In a robot's wrist, this shaft takes the last axis's drive from a belt pulley to a mitre gear. Zero is the inner bearing's face toward the gear; the pulley's side is positive.

- Mitre gear: 8 mm bore, from −19 to −2 mm, with two M4 set screws, 90° apart, at −7.
- Two ball bearings, 10 × 22 × 6 mm, from 0 and from 24.5 mm. Both go on from the pulley's side; the outer one is kept on by a DIN 471 circlip.
- Lip seal for a 10 mm shaft, from 16.5 to 23.5 mm, with grease on the gear's side.
- Pulley: 8 mm bore, from 37.15 to 57.35 mm, with two M4 set screws, 90° apart, at 40.9. The belt's middle is at 51.
- 0.96 N·m peak, 170 N of belt pull, 4,800 rpm.
- 200 a year.

The seal's lip decides the material: at 4,800 rpm it would wear a groove in soft steel. C45 can be hardened where the lip runs and then ground, and it turns well.

The shaft is 76.35 mm long. A collar, 12.5 mm across and 2 mm wide, stops the mitre gear on one side and the inner bearing on the other. Both bearing seats are 10.01 mm, for a light press. The seal's track between them is 9.95 mm, so once the inner bearing is past the outer seat, it slips along freely. A 9.6 mm groove behind the outer bearing takes the circlip.

Gear and pulley sit on 7.98 mm ends. Each end has a flat 0.5 mm deep under one of its two set screws, so the hub can't slip round.

The belt pulls outside the bearings, and the pulley's flat is the weakest place. There, 170 N at 13 mm gives about 55 MPa of bending.

CAD program (build123d, mm):

```python
"""Cross shaft, from the belt pulley to the mitre gear. z runs toward the pulley; the brief's zero, the inner bearing's face toward the gear, is at z = -3"""

import math
from collections import namedtuple
from build123d import *

PLAY = 0.04  # a pilot in its bore, off the pilot
PRESS = 0.02
LEAD = 0.6  # lead-in chamfer
PITCH = {3: 0.5, 4: 0.7, 5: 0.8, 6: 1, 8: 1.25, 10: 1.5, 12: 1.75, 32: 1.5}
TAP_DRILL = {3: 2.5, 4: 3.3, 5: 4.2, 6: 5, 8: 6.8, 10: 8.5, 12: 10.2, 32: 30.5}
WRIST_BELT_Y = 81
WRIST_HALF = 33
SHAFT_BEARING = (10, 22, 6)
TRUNNION_PILOT = 6
TRUNNION_LENGTH = 21.5
SHAFT_SEAL = (10, 19, 7)
SEAL_TRACK_D = SHAFT_SEAL[0] - 0.05  # on the cross shaft, to DIN 3760: within h11, hardened and plunge-ground; the inner bearing slips over it
MITRE_BORE = 8
MITRE_FRONT = 11
MITRE_BACK = 28
MITRE_SCREW_Z = 5
Circlip = namedtuple("Circlip", "shaft thick groove slot lug back hole gap")  # DIN 471
CLIP_10 = Circlip(10, 1, 9.6, 1.1, 3.3, 1.8, 1.5, 2.4)
GLAND_THREAD = 32
PULLEY_HUB, PULLEY_FLANGE, PULLEY_FACE = 7.5, 1.2, 10.3
PULLEY_MIDDLE = PULLEY_HUB + PULLEY_FLANGE + PULLEY_FACE / 2
PULLEY_LENGTH = PULLEY_HUB + 2 * PULLEY_FLANGE + PULLEY_FACE
FLAT = (0.5, 6.35)


def corners(x, y):
    return [(x, y), (-x, y), (-x, -y), (x, -y)]


def oblong(width, height, radius, x=0, y=0):
    return [(x + u, y + v, radius) for u, v in corners(width / 2, height / 2)]


def rounded(outline):
    """A wire through corners (u, v) or (u, v, radius)."""
    points, spans = [Vector(*c[:2]) for c in outline], []
    for k, (p, c) in enumerate(zip(points, outline)):
        a, b = (points[k - 1] - p).normalized(), (points[(k + 1) % len(points)] - p).normalized()
        radius, half = c[2] if len(c) > 2 else 0, math.radians(a.get_angle(b)) / 2
        reach = radius / math.tan(half)
        spans.append((p + a * reach, p + (a + b).normalized() * (radius / math.sin(half) - radius), p + b * reach) if radius else (p,))
    edges = []
    for span, after in zip(spans, spans[1:] + spans[:1]):
        if len(span) == 3:
            edges.append(Edge.make_three_point_arc(*span))
        edges.append(Edge.make_line(span[-1], after[0]))
    return Wire(edges)


def section(outline, plane=Plane.XY):
    face = Face(rounded(outline))
    return plane * (face if face.normal_at().Z > 0 else -face)


def turned(profile, plane=Plane.XY, mode=Mode.ADD):
    """Revolves a profile of (radius, height) or (radius, height, fillet) about the plane's normal."""
    revolve(section(profile, Plane(plane.origin, plane.x_dir, -plane.y_dir)), Axis(plane.origin, plane.z_dir), mode=mode)


def sleeve(bore, outside, low, high, edge=0, plane=Plane.XY, mode=Mode.ADD):
    r, big = bore / 2, outside / 2
    wall = [(big - edge, low), (big, low + edge), (big, high - edge), (big - edge, high)] if edge else [(big, low), (big, high)]
    turned([(r, low), *wall, (r, high)], plane, mode)


def prism(outline, low, high, plane=Plane.XY, mode=Mode.ADD):
    extrude(section(outline, plane.offset(low)), high - low, dir=plane.z_dir, mode=mode)


Facing = namedtuple("Facing", "note plane size band high island", defaults=(0, 7, 0))  # size: a diameter, or (length, width); band: only so much of its rim is metal
Bore = namedtuple("Bore", "note plane d depth cored floor lead", defaults=(0, None, LEAD))  # cored: as cast; floor: the floor's inner diameter, None if it has none
Holes = namedtuple("Holes", "note plane points d depth kind above", defaults=("drill", 0))  # drill, flat, ream, ream out (to the drill's point), tap, or tap through
Notches = namedtuple("Notches", "note plane points width high")  # open toward the rim
CORNER = 9.525  # what the largest end mill leaves
POINT = 0.3  # of a 118 degree drill, in diameters


def tap_drill_depth(cut):
    return cut.depth + (3 if cut.kind == "tap" else 2) * PITCH[cut.d]


def holes(cut):
    d, deep = cut.d, cut.depth
    if cut.kind.startswith("tap"):
        core, end = TAP_DRILL[d], tap_drill_depth(cut)
        profile = [(d / 2, -deep), (core / 2, -deep), (core / 2, -end), (0, -end - POINT * core * (d < GLAND_THREAD))]
    elif cut.kind == "ream":
        profile = [(d / 2, -deep), (d / 2 - 0.1, -deep), (d / 2 - 0.1, -deep - 1), (0, -deep - 1 - POINT * (d - 0.2))]
    elif cut.kind == "ream out":
        profile = [(d / 2, -deep), (d / 2 - 0.1, -deep), (0, -deep - POINT * (d - 0.2))]
    else:
        profile = [(d / 2, -deep), (0, -deep - POINT * d * (cut.kind == "drill"))]
    with BuildPart() as tool:
        turned([(0, cut.above + 0.5), (d / 2, cut.above + 0.5), *profile])
    with Locations(cut.plane):
        with Locations(*cut.points):
            add(tool.part, mode=Mode.SUBTRACT)


def machine(cuts):
    """Takes the features out of the piece that is being built."""
    for cut in cuts:
        if isinstance(cut, Holes):
            holes(cut)
        elif isinstance(cut, Facing) and isinstance(cut.size, tuple):
            prism(oblong(*cut.size, CORNER), 0, cut.high, cut.plane, Mode.SUBTRACT)
        elif isinstance(cut, Facing):
            turned([(cut.island / 2, 0), (cut.size / 2, 0), (cut.size / 2, cut.high), (cut.island / 2, cut.high)], cut.plane, Mode.SUBTRACT)
        elif isinstance(cut, Bore):
            r = cut.d / 2
            mouth_edge = [(r + cut.lead, 0.01), (r + cut.lead, 0), (r, -cut.lead)] if cut.lead else [(r, 0.01)]
            turned([(0, 0.01), *mouth_edge, (r, -cut.depth), (0, -cut.depth)], cut.plane, Mode.SUBTRACT)
        elif isinstance(cut, Notches):
            with BuildSketch(cut.plane) as slots:
                for x, y in cut.points:
                    SlotCenterPoint((1.1 * x, 1.1 * y), (x, y), cut.width)
            extrude(slots.sketch, cut.high, dir=cut.plane.z_dir, mode=Mode.SUBTRACT)
        else:
            turned([(cut.inner / 2, -cut.depth), (cut.outer / 2, -cut.depth), (cut.outer / 2, -cut.depth - cut.width), (cut.inner / 2, -cut.depth - cut.width)], cut.plane, Mode.SUBTRACT)


Lathework = namedtuple("Lathework", "start outside inside lead", defaults=([], LEAD))


def contour(start, steps, lead, inner=False):
    """(radius, z) along the steps, with a chamfer on every outer corner, save at steps of less than 1.2 mm in diameter."""
    points, way, z = [], 1 if inner else -1, start
    for k, (d, end) in enumerate(steps):
        r, before, after = d / 2, steps[k - 1][0] if k else None, steps[k + 1][0] if k + 1 < len(steps) else None
        cuts = [0 if not d else lead if other is None else min(lead, (other - d) * way / 6) if other else 0 for other in (before, after)]
        first, last = [round(min(size, (end - z) / 4), 1) if size >= 0.2 else 0 for size in cuts]
        points += [(r + way * first, z), (r, z + first)] if first else [(r, z)]
        points += [(r, end - last), (r + way * last, end)] if last else [(r, end)]
        z = end
    return points


def lathework(work, cuts=()):
    inside = work.inside or [(0, work.outside[-1][1])]
    turned(contour(work.start, work.outside, work.lead) + contour(work.start, inside, work.lead, True)[::-1])
    machine(cuts)


SHAFT_BEARINGS_Z = (3 - TRUNNION_PILOT, TRUNNION_LENGTH)


def ring_groove(diameter, width, z):
    sleeve(diameter, 2 * diameter, z, z + width, mode=Mode.SUBTRACT)


SHAFT_PULLEY_Z = WRIST_BELT_Y - PULLEY_MIDDLE - WRIST_HALF
SHAFT_CLIP_Z = SHAFT_BEARINGS_Z[1] + SHAFT_BEARING[2]
SHAFT_FLATS_Z = (MITRE_BACK - WRIST_HALF - MITRE_SCREW_Z, SHAFT_PULLEY_Z + PULLEY_HUB / 2)
SHAFT_JOURNAL_D = SHAFT_BEARING[0] + PRESS / 2
CROSS_SHAFT = Lathework(MITRE_FRONT - WRIST_HALF, [(MITRE_BORE - PLAY / 2, MITRE_BACK - WRIST_HALF), (SHAFT_BEARING[0] + 2.5, SHAFT_BEARINGS_Z[0]),
                                                   (SHAFT_JOURNAL_D, SHAFT_BEARINGS_Z[0] + SHAFT_BEARING[2]), (SEAL_TRACK_D, SHAFT_BEARINGS_Z[1]), (SHAFT_JOURNAL_D, SHAFT_PULLEY_Z),
                                                   (MITRE_BORE - PLAY / 2, SHAFT_PULLEY_Z + PULLEY_LENGTH)], lead=0.4)


def flat(diameter, z):
    """A seat for a set screw, on +x."""
    prism(oblong(2, diameter, 0, diameter / 2 - FLAT[0] + 1), z - FLAT[1] / 2, z + FLAT[1] / 2, mode=Mode.SUBTRACT)


with BuildPart() as shaft:
    lathework(CROSS_SHAFT)
    ring_groove(CLIP_10.groove, CLIP_10.slot, SHAFT_CLIP_Z)
    for z in SHAFT_FLATS_Z:
        flat(MITRE_BORE, z)

result = shaft.part
```
